Two folding blades of a drone propeller are held between an upper and a lower plate; design the lower one. From the rotor's axis, the blades pivot on M8 bolts at 56 mm to each side, with 40 mm thrust washers against this part. At full speed each blade pulls outward with 7.2 kN, shared equally by the two plates. The middle passes between two upright ears 31 mm apart and up to 34 mm long, and a rubber pad 46 × 10.5 mm presses on it from below. The plate rocks 2° each way toward the blades. 20,000 a year go into sprayers that are washed daily.

The two blades pull against each other, so this part is a tie: a flat plate with a bolt hole at each end. Half of 7.2 kN is 3.6 kN.

Between the ears there is room for a waist of 29.2 mm, which leaves about 1 mm a side. With 5 mm of thickness the waist has 146 mm², so the stress is 25 MPa. Toward the bolts the plate widens to 42 mm, which backs the whole 40 mm washer and leaves a similar section beside the hole.

A380 carries this easily and is die-cast to its final outline. The face toward the blades is flat. The other face has six shallow pockets, 2 mm deep, around each bolt; they leave spokes and a full-thickness land under the nut. The bolt holes are cast with draft, 8.2 mm at the blade side and wider outward, so nothing is machined. Powder coat keeps the chemicals off.

The part in build123d (millimetres):

```python
"""Lower clamp. The rotor's axis is z, with z = 0 at the motor's top, 21 mm below the face toward the blades."""

import math
from build123d import *

DRAFT = 1
CLAMP_WAIST = 14.6
BLADE_X = 56
BLADE_Z = 30
PLATE_T = 5
WASHER_T = 1
ROOT_T = 16
X, Y, Z = Vector(1, 0, 0), Vector(0, 1, 0), Vector(0, 0, 1)
SIDE = Plane((0, 0, 0), x_dir=X, z_dir=-Y)  # sketch in x and z


def tan(degrees):
    return math.tan(math.radians(degrees))


def cut(shapes):
    add(shapes, mode=Mode.SUBTRACT)


def outline(corners, z=0, inset=0):
    """A closed wire through corners (x, y) or (x, y, radius), moved inward by inset."""
    if sum(a[0] * b[1] - a[1] * b[0] for a, b in zip(corners, [*corners[1:], corners[0]])) < 0:
        corners = corners[::-1]
    points, runs = [Vector(c[0], c[1], z) for c in corners], []
    for k, corner in enumerate(corners):
        into, out = (points[k] - points[k - 1]).normalized(), (points[(k + 1) % len(points)] - points[k]).normalized()
        at = points[k] + Z.cross(into + out) * (inset / (1 + into.dot(out)))
        if len(corner) == 2 or not corner[2]:
            runs.append([at])
            continue
        r = max(corner[2] - math.copysign(1, into.cross(out).Z) * inset, 0.4)
        half = math.acos(into.dot(out)) / 2
        runs.append([at - into * r * math.tan(half), at + (out - into).normalized() * r * (1 / math.cos(half) - 1), at + out * r * math.tan(half)])
    edges = []
    for run, following in zip(runs, [*runs[1:], runs[0]]):
        if len(run) == 3:
            edges.append(Edge.make_three_point_arc(*run))
        if (run[-1] - following[0]).length > 1e-6:
            edges.append(Edge.make_line(run[-1], following[0]))
    return Wire(edges)


def both_sides(corners):
    """The corners of the +x side, and their mirror image."""
    return [*corners, *[(-c[0], *c[1:]) for c in corners[::-1] if c[0]]]


def tiers(corners, levels, on=Plane.XY):
    """An outline lofted straight through levels (z, inset): drafted walls and chamfers."""
    return on.location * Solid.make_loft([outline(corners, *level) for level in levels], ruled=True)


def prism(corners, z0, z1, draft=0, inset=0, on=Plane.XY):
    """An outline extruded from z0 to z1, narrowing by the draft."""
    if not draft:
        return on.location * Solid.extrude(Face(outline(corners, z0, inset)), (0, 0, z1 - z0))
    return tiers(corners, [(z0, inset), (z1, inset + abs(z1 - z0) * tan(draft))], on)


def turned(profile, on=Plane.XY, at=(0, 0)):
    """A profile of (r, z) corners revolved about z."""
    return on.location * Pos(*at) * Solid.revolve(SIDE.location * Face(outline(profile)), 360, Axis.Z)


def peg(at, d, z0, z1, draft=0, on=Plane.XY):
    """A round boss or hole of diameter d at z0, narrowing to z1 by the draft."""
    return turned([(0, z0), (d / 2, z0), (d / 2 - abs(z1 - z0) * tan(draft), z1), (0, z1)], on, at)


CLAMP_OUTLINE = both_sides([(20, -CLAMP_WAIST, 8), (38, -21, 10), (BLADE_X + 21, -21, 20.9), (BLADE_X + 21, 21, 20.9), (38, 21, 10), (20, CLAMP_WAIST, 8)])
LOWER_Z = BLADE_Z - ROOT_T / 2 - WASHER_T


def clamp_plate(face, way):
    """A plate whose flat face bears on the blades' thrust washers, with spokes round each bolt."""
    add(tiers(CLAMP_OUTLINE, [(face, 0), (face + way * (PLATE_T - 1), 0.15), (face + way * PLATE_T, 1.1)]))
    spoke = [(10, -3, 1), (16.5, -7.5, 1), (18, 0, 9), (16.5, 7.5, 1), (10, 3, 1)]
    for x in (-BLADE_X, BLADE_X):
        cut([Pos(x, 0) * Rot(0, 0, a) * prism(spoke, face + way * (PLATE_T + 1), face + way * (PLATE_T - 2), 5) for a in range(0, 360, 60)])
        cut(peg((x, 0), 8.2, face - way, face + way * 8, -DRAFT))


with BuildPart() as clamp:
    clamp_plate(LOWER_Z, -1)

result = clamp.part
```
